The wipe-clean front of a laboratory instrument's control panel, bearing the touch keys. Places are from its centre, x to the right and y up the slope.

- Lies in a housing recess, 218.2 mm wide and 1.5 mm deep, with room for a 68 mm high part. The recess's upper wall leans outward by 35° from square.
- A smoked window, 70 x 35 x 1 mm, is bonded flush at (-64, -1.5). The display's front is 1.5 mm below the recess floor; the housing is open 76 x 43 mm there.
- Four capacitive sensors, 8 mm across, touch the back at (4, 11.5), (-9, -1.5), (17, -1.5) and (4, -14.5).
- A 6 mm knob shaft passes at (75.5, 0); the 28 mm knob comes within 1 mm of the surface when pushed.
- Gloved fingers must find the keys by feel. Touch under 1 N; 70% ethanol daily.
- Yearly need: 1,500.

Touch sensing needs a thin insulating sheet, and the window and keys need relief on both sides, so this is a polycarbonate moulding rather than a printed film. It is 217 x 68 x 1.5 mm and fills the recess flush. Its upper rear edge is bevelled 0.9 x 1.3 mm, which follows the leaning wall.

The window is 1 mm thick, and a ledge of the remaining 0.5 mm would be weak. I add 0.7 mm behind, where the housing is open. That makes the ledge 1.2 mm thick and still leaves 0.8 mm to the display. The pocket has 0.6 mm of play.

Each key is a raised diamond, 10.5 mm along its side and 0.6 mm high, with sloping flanks that wipe clean. Neighbouring diamonds are almost 8 mm apart, so a gloved finger can tell them.

The shaft hole is 8 mm, 1 mm clear all round. It isn't sealed; the knob only covers it.

The part in build123d (millimetres):

```python
"""Panel face."""

from build123d import *

FACE_W = 217
FACE_H = 68
FACE_T = 1.5
FACE_BEVEL = 0.9
FACE_AT = (0, 47.5)
WINDOW_W, WINDOW_H, WINDOW_T, WINDOW_PLAY, WINDOW_AT = 70, 35, 1, 0.6, (-64, 46)
KEY_SIZE, KEY_PITCH, KEY_AT = 10.5, 13, (4, 46)
KEYS = [(KEY_AT[0] + KEY_PITCH * u, KEY_AT[1] + KEY_PITCH * v) for u, v in ((0, 1), (-1, 0), (1, 0), (0, -1))]
KNOB_AT = (75.5, 47.5)
UP = (Align.CENTER, Align.CENTER, Align.MIN)
DOWN = (Align.CENTER, Align.CENTER, Align.MAX)


def on_face(at):
    return (at[0] - FACE_AT[0], at[1] - FACE_AT[1])


ledge = FACE_T - WINDOW_T
with BuildPart() as p:
    Box(FACE_W, FACE_H, FACE_T, align=UP)
    chamfer(p.edges().group_by(Axis.Y)[-1].sort_by(Axis.Z)[0], FACE_BEVEL, FACE_T - 0.2, reference=p.faces().sort_by(Axis.Z)[0])
    with Locations(on_face(WINDOW_AT)):  # a ledge carries the window flush
        Box(WINDOW_W + 4, WINDOW_H + 4, 0.7, align=DOWN)
        Box(WINDOW_W - 4, WINDOW_H - 4, 2 * FACE_T, mode=Mode.SUBTRACT)
        with Locations((0, 0, ledge)):
            Box(WINDOW_W + WINDOW_PLAY, WINDOW_H + WINDOW_PLAY, WINDOW_T, align=UP, mode=Mode.SUBTRACT)
    with Locations(on_face(KNOB_AT)):
        Hole(4)
    with BuildSketch(Plane.XY.offset(FACE_T)), Locations([on_face(at) for at in KEYS]):
        Rectangle(KEY_SIZE, KEY_SIZE, rotation=45)
    extrude(amount=0.6, taper=30)

result = p.part
```
